The motor's speed controller sits outside on a drone's back, where the airstream cools it. It needs a housing.

Datum: the centre of the mounting plate's top face; x aft, z outward from the body.

- The plate is 50 x 36 mm, with M3 threads at x -18 and +18 and a central opening 24 x 26 mm. All leads leave through it.
- The board is 45 x 31 x 1.6 mm, with its underside at z 9 and holes in line with the plate's threads. Round each hole it carries a spacer, 6 mm across, that reaches up to the heat sink at z 14.
- A finned heat sink closes the top. Its base is 45.6 x 31.6 x 3 mm, from z 14 to 17. The same two screws pass through sink, board and housing into the plate.
- Two capacitors, 10 mm across, lie at y ±6.5, z 12, and stand out forward beyond the housing into the air.
- Room: 60 x 40 mm, and no higher than z 17.
- Sun, dust, warmth from the board, air at 25 m/s, and 10 g landings with 90 g in all.
- 1,000 a year.

The heat sink is the lid, so the housing is an open tray with two posts. Polycarbonate takes knocks and the board's warmth. It must be a UV-stabilised grade, as plain polycarbonate turns brittle in the sun. Posts, notch and thin walls come out of one injection mould, which 1,000 a year justify.

The tray is 50 x 36 x 17 mm, with a step 6 mm long and 29 mm wide in front, round the capacitors. A notch in the step, about 24 mm wide, is open at the top, so board and capacitors drop in together.

Walls and floor are about 2 mm thick, with 1° of draft inside and out. At the rim the walls leave 0.3 mm round the sink and so locate it.

The posts rise to z 9 and carry the board. The screws' force runs straight down through them into the plate, and the walls stay unloaded. Their holes are 3.2 mm at the base and 3.4 mm at the top, free for M3.

A 26 x 26 mm window in the floor lets the leads out. The sink does not cover the front step, so some dust can enter there.

CAD program (FreeCAD, mm):

```python
"""Controller case."""

import math

import FreeCAD as App
import Part
from FreeCAD import Vector

ESC_SIZE = (50, 36, 17)
ESC_WALL = 2
ESC_PITCH, ESC_WINDOW, ESC_BOARD_Z, CAP_Y, CAP_Z, CAP_D = 36, 26, 9, 6.5, 12, 10
ESC_NOSE, ESC_CHAMFER = (6, 29), 0.8  # the step round the capacitors: length and width


def rounded(corners):
    """Closed wire through (point, radius) corners; radius 0 leaves a corner sharp."""
    points = [point for point, _ in corners]
    bends = []
    for i, (point, radius) in enumerate(corners):
        if radius == 0:
            bends.append((point, point, point))
            continue
        back = (points[i - 1] - point).normalize()
        ahead = (points[(i + 1) % len(points)] - point).normalize()
        half_angle = back.getAngle(ahead) / 2
        reach = radius / math.tan(half_angle)
        middle = (back + ahead).normalize() * (radius / math.sin(half_angle) - radius)
        bends.append((point + back * reach, point + middle, point + ahead * reach))
    edges = []
    for i, (start, middle, end) in enumerate(bends):
        if corners[i][1] > 0:
            edges.append(Part.Arc(start, middle, end).toShape())
        edges.append(Part.LineSegment(end, bends[(i + 1) % len(bends)][0]).toShape())
    return Part.Wire(edges)


def case_plan(inset, radius, z):
    length, width, _ = ESC_SIZE
    x, y = length / 2 - inset, width / 2 - inset
    nose_x, nose_y = x + ESC_NOSE[0], ESC_NOSE[1] / 2 - inset
    return rounded([
        (Vector(x, -y, z), radius),
        (Vector(x, y, z), radius),
        (Vector(-x, y, z), radius),
        (Vector(-x, nose_y, z), 0),
        (Vector(-nose_x, nose_y, z), radius),
        (Vector(-nose_x, -nose_y, z), radius),
        (Vector(-x, -nose_y, z), 0),
        (Vector(-x, -y, z), radius),
    ])


def tapered(inset, radius, bottom, top, taper=1):
    """Solid with the given plan at the top, drawn in by the taper towards the bottom."""
    draft = (top - bottom) * math.tan(math.radians(taper))
    return Part.makeLoft(
        [case_plan(inset + draft, radius - draft, bottom), case_plan(inset, radius, top)],
        True,
        True,
    )


def case_blank():
    high = ESC_SIZE[2]
    blank = tapered(0, 2.5, 0, high)
    rim = [e for e in blank.Edges if e.CenterOfMass.z > high - 0.01]
    return blank.makeChamfer(ESC_CHAMFER, rim)


length, _, high = ESC_SIZE
part = case_blank().cut(tapered(ESC_WALL - 0.1, 0.8, ESC_WALL, high))
part = part.makeFillet(0.5, [e for e in part.Edges if abs(e.CenterOfMass.z - ESC_WALL) < 0.1])

w = ESC_WINDOW / 2
window = rounded([(Vector(x, y, 0), 3) for x, y in ((-w, -w), (w, -w), (w, w), (-w, w))])
part = part.cut(Part.Face(window).extrude(Vector(0, 0, ESC_WALL)))

places = [Vector(-ESC_PITCH / 2, 0, 0), Vector(ESC_PITCH / 2, 0, 0)]
for place in places:
    part = part.fuse(Part.makeCone(3.2, 3, ESC_BOARD_Z, place))
part = part.removeSplitter()
for place in places:
    part = part.cut(Part.makeCone(1.6, 1.7, ESC_BOARD_Z, place))

# the capacitors stand out in the air
x = -length / 2 - ESC_NOSE[0] - 1
half, low = CAP_Y + CAP_D / 2 + 0.3, CAP_Z - CAP_D / 2 - 0.3
notch = rounded([
    (Vector(x, -half, low), CAP_D / 2),
    (Vector(x, half, low), CAP_D / 2),
    (Vector(x, half + 0.6, high + 1), 0),
    (Vector(x, -half - 0.6, high + 1), 0),
])
part = part.cut(Part.Face(notch).extrude(Vector(ESC_WALL + 1.5, 0, 0)))

result = part
Part.show(result)
```
